The shaft of a 0.75 kW fan-cooled motor carries these parts. Distances are in mm from its driving tip.

- 0 to 40: a pinion, 19 bore, with a 6 x 6 x 32 key (DIN 6885)
- 40.5 to 47.5 and 224 to 231: lip seals for a 20 mm shaft
- 50 to 64 and 206 to 220: 6204 ball bearings
- 89 to 179: the rotor core, 25 bore, which must stay put when hot
- from 235: a plastic fan, hub 18 long, 16 bore with a flat 6.5 from the centre; it mustn't creep off

The cowl's end wall is at 279. Torque is 5.1 N m in both directions at 1,400 rpm, with frequent starts. The rotor weighs about 3 kg and has only 0.3 mm of air gap. We build 2,500 a year.

Every seat is round and on one axis, so the shaft is turned from C45 bar and its seats are ground between centres. Plain ends would leave nothing to hold it by, so each has a 60° centre hole, DIN 332 A 2 x 4.25, drilled before the seats are turned. It is 257 mm long. The diameters step down from a 27 mm collar at 64 to 89 mm: the core goes on from the fan end and stops against it. The core seat is 25.06 mm, a shrink fit.

The bearing seats are 20.01 mm. The seal tracks are 0.06 mm smaller than the nominal 20, so a bearing slides over them without scoring; the front one is hardened.

Strength isn't the limit: under the keyway 15.5 mm is left, and 5.1 N m gives 7 MPa there. Stiffness matters more because of the air gap. With 156 mm between bearing centres and 24.4 mm behind the core, the rotor's weight bends the shaft by less than 0.001 mm.

At the tail a flat drives the fan, a shoulder locates it and a circlip groove keeps it on.

CAD program (build123d, mm):

```python
"""Motor shaft."""

from build123d import *

K6 = 0.01
P9 = 0.03  # a shaft's keyway grips its key
TRACK_UNDER = 0.06  # a seal's track is h11, so that the bearing passes without scoring it
KEYS = {28: (8, 7, 4, 3.3), 19: (6, 6, 3.5, 2.8)}  # DIN 6885: width, height, depth in shaft, depth in hub
CIRCLIPS = {14: (13.4, 1, 2.1), 16: (15.2, 1, 2.2), 34: (32.3, 1.5, 3.8),  # DIN 471: groove, thickness, band
            47: (49.5, 1.75, -4.4), 72: (75, 2.5, -6.4)}  # DIN 472
CLIP_PLAY = 0.1
JOINT_Z = 114
GASKET_GAP = 0.35
ADAPTER_L = 25.3
MOTOR_Z = JOINT_Z + (ADAPTER_L + 2 * GASKET_GAP)
MOTOR_SHAFT_D, MOTOR_SHAFT_L, MOTOR_KEY_L = 19, 40, 32  # IEC 80
MOTOR_TIP_Z = MOTOR_Z - MOTOR_SHAFT_L
MOTOR_SEAL = (20, 35, 7)
MOTOR_BEARING = (20, 47, 14)
MOTOR_BEARING_Z = (150, 306)
CORE_Z = 189
CORE_L = 90
ROTOR_BORE = 25
FAN_Z = 335
FAN_BORE = 16
FAN_FLAT = 6.5
FAN_HUB_L = 18
MOTOR_TAIL_Z = FAN_Z + FAN_HUB_L + 4
CENTRE_HOLE = (2, 4.25, 4)  # DIN 332 A: pilot, mouth, depth


def outline(points, plane=Plane.XZ):
    """A sketch through points (u, v) or (u, v, corner radius)."""
    with BuildSketch(plane) as sketch:
        with BuildLine():
            Polyline([p[:2] for p in points], close=True)
        make_face()
        for u, v, radius in (p for p in points if len(p) == 3):
            fillet(sketch.vertices().sort_by_distance((u, v, 0))[0], radius)
    return sketch.sketch


def turned(profile, mode=Mode.ADD):
    """Revolves what lies between the axis and a profile of (r, z)."""
    revolve(outline([(0, profile[0][1]), *profile, (0, profile[-1][1])]), Axis.Z, mode=mode)


def circlip_groove(size, z):
    groove, thickness, band = CIRCLIPS[size]
    with BuildSketch(Plane.XZ) as section:
        with Locations((groove / 2 + band / 2, z)):
            Rectangle(abs(band), thickness + CLIP_PLAY, align=(Align.CENTER, Align.MIN))
    revolve(section.sketch, Axis.Z, mode=Mode.SUBTRACT)


JOURNAL_R, CORE_SEAT_R, SUN_SEAT_R = (MOTOR_BEARING[0] + K6) / 2, (ROTOR_BORE + 0.06) / 2, (MOTOR_SHAFT_D + K6) / 2
MOTOR_TRACK_R = (MOTOR_SEAL[0] - TRACK_UNDER) / 2
MOTOR_COLLAR_Z, JOURNAL_END_Z = (z + MOTOR_BEARING[2] for z in MOTOR_BEARING_Z)
MOTOR_SHAFT = [(r, z - MOTOR_TIP_Z) for r, z in [
    (SUN_SEAT_R - 0.5, MOTOR_TIP_Z), (SUN_SEAT_R, MOTOR_TIP_Z + 1), (SUN_SEAT_R, MOTOR_Z), (MOTOR_TRACK_R, MOTOR_Z + 1),
    (MOTOR_TRACK_R, MOTOR_BEARING_Z[0] - 0.5), (JOURNAL_R, MOTOR_BEARING_Z[0]), (JOURNAL_R, MOTOR_COLLAR_Z),
    (13.5, MOTOR_COLLAR_Z), (13.5, CORE_Z), (CORE_SEAT_R, CORE_Z), (CORE_SEAT_R, CORE_Z + CORE_L), (12.2, CORE_Z + CORE_L + 1),
    (12.2, MOTOR_BEARING_Z[1]), (JOURNAL_R, MOTOR_BEARING_Z[1]), (JOURNAL_R, JOURNAL_END_Z), (MOTOR_TRACK_R, JOURNAL_END_Z + 0.5),
    (MOTOR_TRACK_R, FAN_Z - 2), (MOTOR_TRACK_R - 0.8, FAN_Z), (FAN_BORE / 2, FAN_Z),
    (FAN_BORE / 2, MOTOR_TAIL_Z - 1), (FAN_BORE / 2 - 0.5, MOTOR_TAIL_Z)]]

width, height, depth, _ = KEYS[MOTOR_SHAFT_D]
with BuildPart() as shaft:
    turned(MOTOR_SHAFT)
    circlip_groove(FAN_BORE, FAN_Z + FAN_HUB_L + CLIP_PLAY - MOTOR_TIP_Z)
    with BuildSketch(Plane.YZ.offset(MOTOR_SHAFT_D / 2 - depth)):
        with Locations((0, MOTOR_SHAFT_L / 2)):
            SlotOverall(MOTOR_KEY_L, width - P9, rotation=90)
    extrude(amount=height, mode=Mode.SUBTRACT)
    with Locations((FAN_FLAT, 0, FAN_Z - MOTOR_TIP_Z)):
        Box(FAN_BORE, FAN_BORE, MOTOR_TAIL_Z - FAN_Z, align=(Align.MIN, Align.CENTER, Align.MIN), mode=Mode.SUBTRACT)
    with Locations(Plane((0, 0, 0), z_dir=(0, 0, -1)), Plane.XY.offset(MOTOR_TAIL_Z - MOTOR_TIP_Z)):  # it is turned and ground between centres
        CounterSinkHole(CENTRE_HOLE[0] / 2, CENTRE_HOLE[1] / 2, CENTRE_HOLE[2], 60)

result = shaft.part
```
